Each robot wrist has two short gear shafts that are assembled on the bench and pushed into the housing as units. We need the carrier that holds one such shaft; the same part must serve both places, so 800 a year.

Measure outward along the shaft from the point where its bevel gears' axes cross.
- Two ball bearings, 15 × 35 × 11, at 33 to 44 and 64 to 75
- Housing: a 55 mm bore, outer face at 72, four M5 threads on 67
- The shaft's bevel gear ends at 28.2, apart from a 22 mm hub. Its spur gear has a 24 mm hub starting at 75.
- In one place a 55 mm bearing at 41 to 50 and a lip seal at 50 to 58 run on this part's outside.

Peak load is 1,740 N on the bevel teeth, at 21. Grease inside.

The outside is a bearing seat, a seal track and a locating fit at once, so I turn the part from C45 and grind it inside and out. One diameter, 54.98 mm, serves all three.

The bore is 35.02 mm straight through both bearing seats, ground in one pass, which keeps the bearings in line. A lip with a 30 mm opening stops the outer bearing and clears the spur gear's hub by 3 mm. At the other end a circlip holds the inner bearing.

With the load at 21, the nearer bearing takes about 1,740 × 48.5 / 31 = 2.7 kN. The wall round it, 6.5 mm at the reduced end and 10 mm beyond, carries that easily.

An 80 mm flange, 7 mm thick, takes the four M5 screws. The inner end stops at 29, 0.8 mm short of the bevel gear's back, and is reduced to 48 mm.

The model, in OpenSCAD:

```openscad
// Cartridge.

$fn = 180;
eps = 0.1;

SLIP = 0.02;  // off the outside, which slides into the housing and the 55 mm bearing, and on the bore, into which the two small bearings slide
M5_CLEAR = 5.5;

// Circlip
CLIP_D = 35;
CLIP_T = 1.5;
CLIP_GROOVE = 37;
CLIP_Z = 31.3;
CLIP_PLAY = 0.1;  // a circlip has 0.1 of play

CARTRIDGE_BEARING_OD = 35;  // ball bearing 6202
CARTRIDGE_D = 55;  // ball bearing 61811
CARTRIDGE_FLANGE = 80;
SHOULDER_D = 48;
LIP_D = 30;

BOTTOM = 29;
SHOULDER_Z = 38;
FLANGE_Z = 72;
LIP_Z = 75;
TOP = 79;

EDGE = 0.5;
LEAD_EDGE = 1.5;

SCREWS = 4;
SCREW_CIRCLE = 67;

module turned() {
    shoulder = SHOULDER_D / 2;
    seat = (CARTRIDGE_D - SLIP) / 2;
    flange = CARTRIDGE_FLANGE / 2;
    bore = (CARTRIDGE_BEARING_OD + SLIP) / 2;
    lip = LIP_D / 2;

    rotate_extrude()
        difference() {
            polygon([
                // outside
                [shoulder - LEAD_EDGE, BOTTOM],
                [shoulder, BOTTOM + LEAD_EDGE],
                [shoulder, SHOULDER_Z],
                [seat - LEAD_EDGE, SHOULDER_Z],
                [seat, SHOULDER_Z + LEAD_EDGE],
                [seat, FLANGE_Z],
                [flange - EDGE, FLANGE_Z],
                [flange, FLANGE_Z + EDGE],
                [flange, TOP - EDGE],
                [flange - EDGE, TOP],
                // inside
                [lip + EDGE, TOP],
                [lip, TOP - EDGE],
                [lip, LIP_Z + EDGE],
                [lip + EDGE, LIP_Z],
                [bore, LIP_Z],
                [bore, BOTTOM + EDGE],
                [bore + EDGE, BOTTOM]
            ]);

            // circlip groove
            translate([CLIP_D / 2 - eps, CLIP_Z - CLIP_PLAY / 2])
                square([(CLIP_GROOVE - CLIP_D) / 2 + eps, CLIP_T + CLIP_PLAY]);
        }
}

module flange_screws() {
    for (k = [0 : SCREWS - 1])
        rotate([0, 0, 45 + 360 * k / SCREWS])
            translate([SCREW_CIRCLE / 2, 0, FLANGE_Z - eps])
                cylinder(d = M5_CLEAR, h = TOP - FLANGE_Z + 2 * eps);
}

difference() {
    turned();
    flange_screws();
}
```
